To set a wrist axis to zero, a fitter pushes a gauge's pin inwards until it drops into a mark on the turning link. Please design that mark as a separate piece, since the link's own surface lies too deep.

From the axis outwards: the link has a flat, 16 mm across, at 97 mm, with a reamed hole of 8 mm, 14 deep, in its middle. The gauge works against a face at 114 mm. Its pin is 4 mm thick with a 110° point, and when drawn back it clears that face by 3.5 mm. The hand-worked pin is the only load. The mark must never shift once the robot is calibrated, and it must stand damp and dust. One for each robot, 1,500 a year.

The mark must stay put for the robot's life, so I press it in rather than screw it. It is a small stepped post, turned from C45 bar and blackened against damp.

The foot is 8.04 mm and 12 long, a 0.04 press in the reamed hole, with 2 mm left below for air and chips. A 12 mm head gives a shoulder that sits on the flat and sets the height: 114 less 97 is 17 mm.

The notch is made with an ordinary 118° drill: 5 mm across at its mouth and 1.7 deep. It is a little blunter than the pin's 110° point, so the point reaches the bottom at the centre and the gauge shows one lowest reading.

CAD program (OpenSCAD, mm):

```openscad
// Short notch post. Z points outwards from the wrist axis; z = 0 is the shoulder, on the link's flat 97 mm from that axis.

$fn = 96;
eps = 0.01;

LEAD = 0.5;  // lead-in of turned edges; milled seats have twice as much
GRIP = 0.02;  // the pressed foot is twice this over its hole, on the diameter
HSS_TIP = 0.3;  // length of a drill's point, in diameters

RV4_FLANGE = 120;
GAUGE_REACH = 15;
NOTCH = 5;
POST = 12;
POST_FOOT = [8, 12];  // diameter, length
GAUGE_BAR = [25, 12];
GAUGE_SLOT = 3;
A4_POST_SEAT = 97;

high = RV4_FLANGE - GAUGE_SLOT + GAUGE_BAR[1] - GAUGE_REACH - A4_POST_SEAT;

// The cone that a gauge's pin drops into.
module notched(depth = 0.2) {
    rotate_extrude()
        polygon([
            [0, -depth - HSS_TIP * NOTCH],
            [NOTCH / 2, -depth],
            [NOTCH / 2, eps],
            [0, eps]
        ]);
}

// Foot and post in a row, with a lead-in on every outer corner.
module turned() {
    foot_r = POST_FOOT[0] / 2 + GRIP;
    post_r = POST / 2;
    start = -POST_FOOT[1];

    rotate_extrude()
        polygon([
            [0, start],
            [foot_r - LEAD, start],
            [foot_r, start + LEAD],
            [foot_r, 0],
            [post_r - LEAD, 0],
            [post_r, LEAD],
            [post_r, high - LEAD],
            [post_r - LEAD, high],
            [0, high]
        ]);
}

difference() {
    turned();
    translate([0, 0, high]) notched();
}
```
